A gearmotor of 3.5 N m, 3.7 at most, engages a mower's belt clutch by swinging a lever through 100 degrees, which pulls a 2 mm steel wire by about 24 mm against some 155 N. The motor's shaft is 8 mm thick with a flat 3 mm from its axis. Stops hold the lever at both ends of its swing, 100 mm and 39 mm from the axis, and a microswitch feels it at 62 mm; all three touch it 6 mm off its centreline. It works in the open; 200 are needed a year.

The wire's arm comes first. At 18 mm, 155 N takes 2.8 N m at most, inside the motor's 3.5, and the swing still gives the 24 mm of travel.

The stops and the switch fix the rest: a bar 12 mm wide, with its round end centred at 100 mm. At the far stop the motor presses with 3.7 / 0.1 = 37 N. Beside the wire's hole that bends the bar with 3 N m, or 16 MPa in 7.94 mm S235.

The thick plate is chosen for the hub, 22 mm across: it has room for a 4 mm cross hole, tapped for a set screw that bears on the shaft's flat. The bore is 8.2 mm and has a flat of its own, so the torque doesn't hang on the screw. The outline is laser-cut. The 3 mm hole for the wire is drilled, as it is too small to cut cleanly in this plate.

CAD program (build123d, mm):

```python
"""Clutch lever."""

from build123d import *

CUT = Mode.SUBTRACT
LEVER_L = 100
LEVER_W = 12
LEVER_HUB = 22
LEVER_T = 7.94
LEVER_ARM = 18  # so that a stock gear motor can pull it


def peg(a, b, d, mode=Mode.ADD):
    """A cylinder from a to b."""
    way = Vector(b) - Vector(a)
    add(Solid.make_cylinder(d / 2, way.length, Plane(origin=a, z_dir=way)), mode=mode)


with BuildPart() as lever:
    with BuildSketch():
        Circle(LEVER_HUB / 2)
        with Locations((LEVER_L / 2, 0)):
            SlotCenterToCenter(LEVER_L, LEVER_W)
        Circle(4.1, mode=CUT)
        with Locations((-5.1, 0)):
            Rectangle(4, 8)  # the flat of the motor's shaft
        with Locations((LEVER_ARM, 0)):
            Circle(1.5, mode=CUT)
    extrude(amount=LEVER_T)
    peg((-LEVER_HUB, 0, LEVER_T / 2), (0, 0, LEVER_T / 2), 4, CUT)

result = lever.part
```
